- This part runs along the port bottom of a planing boat and throws spray outward before it climbs the side.
- Datum: x runs aft from the bow; distances are to port of the centreline.
- Bottom: welded 5 mm aluminium plate with 20° deadrise. On the rail's line it sweeps up toward the bow ahead of about x = 2,700 mm.
- The rail's inner edge meets the bottom 125 mm out at x = 560, 480 mm at x = 1,500, and 614 mm from x = 2,900 to 5,180.
- An upright 3 mm strip stands on the rail and closes the space up to the bottom. Along the straight run its outer face is 58 mm outboard of that inner edge. It draws in toward both ends.
- Salt water and spray at 15 knots; 20 a year.

Spray leaves a surface cleanly at a sharp corner, so the rail is a level strip with a square outer edge. It is cut from 3 mm 5052-H32 plate, which welds to the bottom and to the upright strip. The three together form a closed triangle, much stiffer than a single fin.

Along the straight run the strip is 60 mm wide. Its edge therefore stands 2 mm beyond the upright strip, which leaves a lip for the water to break from and a ledge for the weld.

Forward, the strip is rolled to follow the rising bottom; it bends in one direction only, so plain rolls do it. The width runs down toward both ends, so that the rail fades into the hull and the welds can close it.

CAD program (CadQuery, mm):

```python
"""Port upper spray rail. The level underside, whose square outer edge sheds the spray."""

import math
import cadquery as cq

Y = cq.Vector(0, 1, 0)
Z = cq.Vector(0, 0, 1)
BOTTOM_T = 5
KEEL_Z, DEADRISE = 1444, 20
KEEL = [(5900, KEEL_Z), (1700, KEEL_Z), (1000, 1520), (560, 1775), (325, 2060), (130, 2460)]
KEEL_ROLLS = [3650, 970, 950, 2050]  # radii across the rulings
BOTTOM_RULING = cq.Vector(1.05, 1, math.tan(math.radians(DEADRISE)))
RAIL_T = 3
RAIL_LIP = 2
UPPER_RAIL = [(560, 125, 8), (700, 198, 26), (860, 280, 32), (1040, 362, 36), (1250, 423, 40), (1500, 480, 44), (1780, 533, 48), (2100, 576, 52), (2480, 604, 55), (2900, 614, 55), (4900, 614, 55), (5180, 614, 14)]


def path(points, radii=None):
    """Lines through the points, with a radius at each corner; without radii, as fair as the corners allow."""
    radii = radii if isinstance(radii, list) else [radii] * len(points)
    edges, start = [], points[0]
    for a, b, c, radius in zip(points, points[1:], points[2:], radii):
        if radius is None:
            run = min((a - b).Length, (c - b).Length) / 2 - 10
        else:
            run = radius * math.tan((b - a).getAngle(c - b) / 2)
        into, out = b + (a - b).normalized() * run, b + (c - b).normalized() * run
        edges.append(cq.Edge.makeLine(start, into))
        if run:
            edges.append(cq.Edge.makeTangentArc(into, b - a, out))
        start = out
    return edges + [cq.Edge.makeLine(start, points[-1])]


def ruled(points, ruling, inward, grow=0, radii=None):
    way = ruling.normalized()
    line = [p - way * p.dot(way) for p in points]
    far = inward - way * inward.dot(way)
    rim = cq.Wire.assembleEdges(path(line, radii) + path([line[-1], line[-1] + far, line[0] + far, line[0]], 0))
    if grow:
        rim = rim.offset2D(grow, "intersection")[0]
    face = cq.Face.makeFromWires(rim).translate(way * -2000)
    return cq.Solid.extrudeLinear(face, way * 12000)


def rail_room(stations, out):
    """The triangle between the bottom plate, a level floor and an upright side. It runs out at both ends, where the welds close it."""
    skin = ruled([cq.Vector(x, 0, z) for x, z in KEEL], BOTTOM_RULING, Z * 2500, BOTTOM_T, KEEL_ROLLS)
    floor = []
    for x, y, _ in (*stations[:-2], stations[-1]):
        upright = cq.Edge.makeLine(cq.Vector(x, y, 0), cq.Vector(x, y, 5000))
        floor.append(cq.Vector(x, 0, min(v.Z for v in upright.intersect(skin).Vertices())))
    plan = [cq.Vector(x, y + width + out, 0) for x, y, width in stations]
    return ruled(floor, Y, Z * 300).intersect(ruled(plan, Z, Y * -100)).cut(skin)


faces = [
    face
    for face in rail_room(UPPER_RAIL, RAIL_T + RAIL_LIP).Faces()
    if abs(face.normalAt().y) < 1e-6 and face.normalAt().z < -0.5
]
rail = cq.Face.thicken(cq.Shell.makeShell(faces), RAIL_T)

result = cq.Workplane(obj=rail).mirror("XZ")
```
